A control horn turns a pushrod's pull into rotation of an aircraft's control surface. The aircraft uses two, so 200 are needed a year.

Measured from the hinge axis, backward and upward:

- Socket in the control surface: 2.6 mm wide, from 4.9 to 16.1 mm behind the axis, with its floor 2 mm below it. The surface's skin lies about 6 mm above the axis. The horn is glued in from above.
- Pushrod pivot: a brass journal of 2.4 mm diameter and 2.7 mm length between its shoulders, parallel to the hinge and 21 mm straight above it. It must turn freely with very little play.
- Pushrod force: up to 19 N either way, fore and aft, at a stalled servo. The rod passes 4.55 mm to the side of the socket's middle, toward the aircraft's centreline.
- Travel: ±28° with the control surface. The fixed wing begins 3 mm ahead of the axis.

The pivot stands over the hinge, but the socket starts 4.9 mm behind it. The horn is therefore a flat plate that rises from an 11 mm long foot and leans forward to a rounded eye of 3 mm radius. The lean also keeps its lower part behind the wing's edge.

Plain PLA is enough. Where the plate leaves the control surface, 19 N acts on a lever of about 15 mm, and 19 × 15 / (2.4 × 11² / 6) = 6 MPa. The rod runs 4.55 mm beside the plate's middle, so it also twists the plate with 19 × 4.55 = 86 N mm. Just under the eye, where the plate is about 6 mm wide, that makes 86 / (0.26 × 6 × 2.4²) = 10 MPa of shear. PLA bears about 50 MPa in tension and half of that in shear. I print it lying flat, so the pull runs along the layers and only the twist strains the bond between them.

The plate is 2.4 mm thick. That leaves 0.1 mm of glue on each side of the socket and 0.3 mm of side play between the journal's shoulders. A printed hole would be too rough for the pivot, so it is drilled to 2.45 mm, 0.05 over the journal. The foot's lower corners are chamfered 0.6 mm to enter the socket.

CAD program (CadQuery, mm):

```python
"""Horn. About the hinge: x forward, y up."""

import math
from functools import cache
import cadquery as cq

BODY_ROWS = [(0, 3, 2, 66, 0), (40, 32, 19, 66, 0), (100, 51, 29.5, 66, 0), (160, 63.5, 36, 65, 100), (220, 71.5, 40.5, 63, 310),
             (280, 75, 43, 62, 640), (350, 77, 44, 62, 860), (420, 75, 42, 64, 900), (520, 67, 34, 75, 650), (630, 54, 19, 95, 210)]
HALF_SPAN, TIP_LEADING, TIP_TRAILING = 340, 519.5, 601
LEADING_SWEEP, TRAILING_SWEEP = 43, 4.8
THICKNESS, BLUNT = 0.10, 1.2  # NACA 0010 with a blunt trailing edge
ROOT = 116
HINGE = 564
ELEVON_IN, ELEVON_OUT = 118, 314
PIVOT_PLAY = 0.05
HORN_OFFSET, HORN_THICK, HORN_FRONT, HORN_BACK = 163.6, 2.4, 569, 580
HORN_RADIUS, HORN_EYE, HORN_FOOT = 21, 3, -2  # the pivot's height, the eye's radius, the foot's height
STOPPER_JOURNAL = 2.4
HORN_BORE = STOPPER_JOURNAL + PIVOT_PLAY


def leading_edge(x):
    return TIP_LEADING - (HALF_SPAN - abs(x)) * math.tan(math.radians(LEADING_SWEEP))


def trailing_edge(x):
    return TIP_TRAILING + (HALF_SPAN - abs(x)) * math.tan(math.radians(TRAILING_SWEEP))


def airfoil(u, thick):
    """Half the thickness of a NACA four-digit section at the share u of its chord."""
    return 5 * thick * (0.2969 * math.sqrt(u) - 0.126 * u - 0.3516 * u**2 + 0.2843 * u**3 - 0.1036 * u**4) + u * BLUNT / 2


@cache
def body_curves():
    """Fair curves through the rows. Widths and heights are faired as squares, which rounds the nose."""
    stations = [row[0] for row in BODY_ROWS]
    return [cq.Edge.makeSpline([cq.Vector(*p) for p in points], parameters=stations)
            for points in ([(s, w * w, c * c) for s, w, c, _, _ in BODY_ROWS], [(s, b / 100, f) for s, _, _, b, f in BODY_ROWS])]


def height_squared(x, s, side=1):
    """The square of the upper (1) or lower (-1) skin's height; negative outside the outline."""
    (_, wide, crown), (_, belly, fairing) = (curve.positionAt(s, mode="parameter").toTuple() for curve in body_curves())
    chord = trailing_edge(x) - leading_edge(x)
    u = (s - leading_edge(x)) / chord
    wing = airfoil(u, THICKNESS * chord) ** 2 if u > 0 else 1.1019 * (THICKNESS * chord) ** 2 * u
    body = crown * (wide - x * x) / (wide + x * x)
    fillet_in = max(fairing - abs(wing - body), 0) ** 3 / (6 * max(fairing, 1) ** 2)
    flatten = 1 - (1 - belly) * max(1 - (x / ROOT) ** 2, 0) ** 2 if side < 0 else 1
    return (max(wing, body) + fillet_in) * flatten**2


def height(x, s, side=1):
    return side * math.sqrt(max(height_squared(x, s, side), 0))


def nose_radius(x):
    """The elevon's round nose is a cone about the hinge."""
    inner, outer = height(ELEVON_IN, HINGE), height(ELEVON_OUT, HINGE)
    return inner + (outer - inner) * (x - ELEVON_IN) / (ELEVON_OUT - ELEVON_IN)


front, back, top = HINGE - HORN_FRONT, HINGE - HORN_BACK, nose_radius(HORN_OFFSET) + 1.5
eye = cq.Workplane("XY").center(0, HORN_RADIUS).circle(HORN_EYE).extrude(HORN_THICK / 2, both=True)
horn = (
    cq.Workplane("XY")
    .polyline([(back, HORN_FOOT), (front, HORN_FOOT), (front, top), (0.85 * HORN_EYE, HORN_RADIUS - HORN_EYE / 2),
               (-0.8 * HORN_EYE, HORN_RADIUS + 0.55 * HORN_EYE), (back, top - 1)])
    .close()
    .extrude(HORN_THICK / 2, both=True)
    .union(eye)
    .faces(">Z").workplane(origin=(0, HORN_RADIUS, 0))
    .hole(HORN_BORE)
    .edges("|Z").edges("<Y")
    .chamfer(0.6)
)

result = horn
```
